Under a drone's plastic tank, this piece carries the pump and two sensors; in mm from the drone's centre, x to the side and y aft, the tank offers M4 threads in 16 mm bosses at (±52, 92) and (±52, 164), which stand 2 mm below its floor. The 0.39 kg pump hangs by 3 mm thick feet with M4 clearance holes at (±31, 118) and (±31, 160), a 75 g radar, also with 3 mm ears, hangs by M4 screws at (106, 152) and (106, 220), and a 20 g camera of 30 x 36 mm is stuck on from below at (-82, 128). Landings reach 3 g, leaks and spray are normal, and 2,000 a year are wanted.

All three units hang from one level, so a flat plate will do, and no bend is needed. The load is small: 0.485 kg at 3 g is 14 N.

What sets the thickness is the thread. There are only 2 mm above the plate, too little for nuts, so the pump and radar screws go into the plate itself. At 4 mm an M4 thread gets 5.7 turns. An M4 x 8 screw through a 3 mm foot then stands out by 1 mm and stays clear of the tank.

The outline spans the four bosses and reaches out on one side for the radar and on the other for the camera. Windows of 44 x 64 and 26 x 44 mm take out metal that carries nothing. At 2,000 a year, laser cutting needs no tool for that shape; the six threads are tapped in a jig. 5052-H32 stands moisture well, and anodising adds to that after tumbling.

The model, in CadQuery:

```python
"""Pump plate."""

import cadquery as cq

M4_HOLE = 4.5
PUMP_PLATE_T = 4
PUMP_PLATE_SCREWS = [(x, y) for x in (-52, 52) for y in (92, 164)]
PUMP_SCREWS = [(x, y) for x in (-31, 31) for y in (118, 160)]
RADAR_AT = (106, 186)
RADAR_SCREWS = (-34, 34)
RADAR_HOLES = [(RADAR_AT[0], RADAR_AT[1] + y) for y in RADAR_SCREWS]
tapped = True

plate = (
    cq.Workplane("XY")
    .polyline([(-100, 104), (-62, 82), (62, 82), (120, 140), (120, 230), (92, 230), (62, 174), (-62, 174), (-100, 152)])
    .close()
    .extrude(PUMP_PLATE_T)
    .edges("|Z")
    .fillet(6)
)
for centre, width, height in [((0, 128), 44, 64), ((80, 144), 26, 44)]:
    window = (
        cq.Workplane("XY")
        .center(*centre)
        .rect(width, height)
        .extrude(PUMP_PLATE_T)
        .edges("|Z")
        .fillet(8)
    )
    plate = plate.cut(window)
plate = (
    plate.faces(">Z")
    .workplane(origin=(0, 0, 0))
    .pushPoints(PUMP_PLATE_SCREWS)
    .hole(M4_HOLE)
)
if tapped:  # M4
    plate = (
        plate.faces(">Z")
        .workplane(origin=(0, 0, 0))
        .pushPoints(PUMP_SCREWS + RADAR_HOLES)
        .hole(4)
    )

result = plate
```
